Two belt stages of a feed extruder meet on one shaft, which turns at 1,800 rpm. Measure along it from the middle of the front bearing unit. The second unit is at 92 mm; both have 20 mm bores and grip by set screws. The front pulley's hub covers -61 to -27 mm and its belt pulls at -37 mm. The rear pulley's hub covers 114 to 163 mm and its belts pull at 131.5 mm. Both pulleys have 20 mm bores with keyways for 6 × 6 mm keys, 25 mm long. A set screw in each hub, at -54 and 156 mm, presses on the key and holds the pulley lengthwise. The peak torque is 32 N m. Allow for belt loads of 0.72 kN at the front and 1.43 kN at the rear. Bearings and pulleys are fitted from the ends. The shaft works in dust and damp air. Yearly quantity: 100.

Everything on this shaft has a 20 mm bore and goes on from an end, so the shaft has one diameter throughout, 19.98 mm, with 1 mm chamfers. There are no shoulders, and the bearing units can be set where the frame needs them.

Bending is greatest at the rear bearing: 1.43 kN × 39.5 mm = 56 N m, or 72 MPa on a 20 mm section. With 20 MPa of torsion the combined stress is about 80 MPa, far below the yield of C45.

The two keyways are 25 mm long, centred 18 mm from each end. They lie wholly within the pulleys' hubs and away from the bearings, so they don't weaken the section that bends most. Their round ends hold the keys lengthwise.

At 232 mm the shaft stands out 4 mm beyond each hub. It is faced, centred and turned, the keyways are milled, and it is ground centreless, which suits a plain cylinder and gives the fit that the bearings need.

CAD program (CadQuery, mm):

```python
"""Countershaft, from its rear end at z = 0; the middle of the front bearing unit is at z = 167."""

import cadquery as cq

KEY_6 = (6, 6, 3.5)
SMALL_KEY_L = 25
SMALL_BORE = 20
COUNTER_L, COUNTER_KEY_AT = 232, 18


def shaft_keyway(d, key, at, length):
    """The room of a round-ended key on the +x side of a shaft along z."""
    return (
        cq.Workplane("YZ")
        .workplane(offset=d / 2 - key[2])
        .center(0, at)
        .slot2D(length, key[0], 90)
        .extrude(key[1])
    )


COUNTER_D = SMALL_BORE - 0.02
COUNTER_KEYS = (COUNTER_KEY_AT, COUNTER_L - COUNTER_KEY_AT)

shaft = cq.Workplane("XY").circle(COUNTER_D / 2).extrude(COUNTER_L).edges("%CIRCLE").chamfer(1)
for at in COUNTER_KEYS:
    shaft = shaft.cut(shaft_keyway(SMALL_BORE, KEY_6, at, SMALL_KEY_L))

result = shaft
```
